The camera mast stands on the robot's deck and needs a foot that holds it upright and keeps water out of the hull.

The mast is a mild steel tube, 40 mm outside with a 2 mm wall. Its cables, two of 4 and 5 mm with their plugs, pass down through a 24 mm hole in the flat deck. Round that hole, on a 63 mm circle, four M6 threads lie in a beam under the deck, the first at 45 degrees. An O-ring of 30 mm inside and 2 mm cord is to seal the joint. The threads lie outside it and are open to the hull below, so their screws are set with medium thread lock, which seals them.

A 3 kg camera head sits about 650 mm above the deck. Stairs and kerbs jolt it; allow 5 g, which is 150 N at the head and about 100 N m at the deck. The robot works outdoors and is hosed down. One a robot, 50 a year.

Tube and foot are best welded, so the foot is mild steel too, turned from bar in two chuckings.

A spigot of 35.6 mm, 12 mm high, centres the tube, whose end stands on the sole and is welded there. The sole is 78 mm across and 6 mm thick. Its four 6.6 mm holes leave about 6 mm between the screw heads and the tube, enough for the weld.

The 100 N m try to tip the foot over its far edge. The worst jolt runs along a diagonal of the screws: the one opposite lies 70.5 mm from that edge and, with the other three sharing by their distance from it, takes about 870 N, little for an M6.

A 24 mm bore carries the deck's hole on into the mast. Underneath, a recess 34 mm wide and 1.6 mm deep holds the O-ring from outside and squeezes its 2 mm cord by a fifth, while the sole still bears metal to metal on the deck.

The model, in CadQuery:

```python
"""Mast foot. The tube is welded over its spigot; the recess takes an O-ring 30 x 2."""

import cadquery as cq

CLEAR = {3: 3.4, 4: 4.5, 5: 5.5, 6: 6.6, 8: 9, 10: 11, 12: 13, 16: 17}

CABLE_HOLE, FACE_GAP = 24, 1.6  # FACE_GAP squeezes a 2 mm O-ring a fifth
MAST_D = 40
MAST_T = 2
MAST_FOOT = (78, 6)
MAST_PCD = 63

(d, t), spigot = MAST_FOOT, MAST_D - 2 * MAST_T - 0.4
foot = (
    cq.Workplane("XY")
    .circle(d / 2)
    .extrude(t)
    .edges("%CIRCLE")
    .chamfer(0.5)
    .faces(">Z")
    .workplane()
    .circle(spigot / 2)
    .extrude(12)
    .faces(">Z")
    .workplane()
    .hole(CABLE_HOLE)
    .faces(">Z")
    .edges()
    .chamfer(1)
)
foot = foot.cut(cq.Workplane("XY").circle(34 / 2).extrude(FACE_GAP))
foot = foot.cut(
    cq.Workplane("XY")
    .polarArray(MAST_PCD / 2, 45, 360, 4)
    .circle(CLEAR[6] / 2)
    .extrude(t)
)

result = foot
```
